A linear motor's magnets sit on two steel plates, one above the other, and a blade of coils moves between them. This part joins the plates along one edge and sets the slot. Measure x from the plates' back edge and y from their middle.
- Magnets: 7 mm thick on each plate, centred on x 105 mm.
- Blade: 12 mm thick, needing 1 mm of air on each side. Its edge runs along x 34 mm.
- Screws: seven M6 hold the plates together at x 10 mm, y 0, ±42, ±84 and ±126 mm.
- Load: the magnets pull the plates together with up to 5 kN.
- Three such sections stand in a row at 336 mm pitch and must not press on each other.
- Dry indoor air, 15 to 35 °C.
- 180 pieces a year.

The height is the size that matters: 12 mm of blade, twice 1 mm of air and twice 7 mm of magnet make 28 mm. An error here goes straight into the air gap, so the piece is sawn from bright steel bar, drilled, and ground to height. Mild steel also expands like the plates that it is screwed to. Nickel plating keeps rust off.

The magnets pull far outside the spacer, so the upper plate tries to tip over the spacer's front edge. With a width of 31.75 mm the screws stand 21.75 mm behind that edge and the magnets' centre 73.25 mm in front of it. The screws must hold 5,000 × 73.25/21.75 = 16.8 kN, or 2.4 kN each. A narrower bar would load them more. A wider one soon meets the blade, which passes 2.25 mm away.

The length of 335.2 mm leaves 0.8 mm between sections. Seven 6.6 mm holes let the M6 screws through.

The part in FreeCAD (millimetres):

```python
"""Yoke spacer."""

import FreeCAD as App
import Part
from FreeCAD import Vector


def row(n, pitch):
    """n places about zero."""
    return [(k - (n - 1) / 2) * pitch for k in range(n)]


CLEAR = {3: 3.4, 4: 4.5, 5: 5.5, 6: 6.6}
POLE = 42
POLES = 8
YOKE_L = POLE * POLES - 0.8
SPACER_W, SPACER_H, YOKE_HOLE_X = 31.75, 28, 10
YOKE_YS = row(4, 2 * POLE)
TRACK_YS = row(3, 2 * POLE)

spacer = Part.makeBox(SPACER_W, YOKE_L, SPACER_H, Vector(0, -YOKE_L / 2, 0))
holes = [
    Part.makeCylinder(CLEAR[6] / 2, SPACER_H + 2, Vector(YOKE_HOLE_X, y, -1))
    for y in YOKE_YS + TRACK_YS
]
spacer = spacer.cut(holes)

result = spacer
Part.show(result)
```
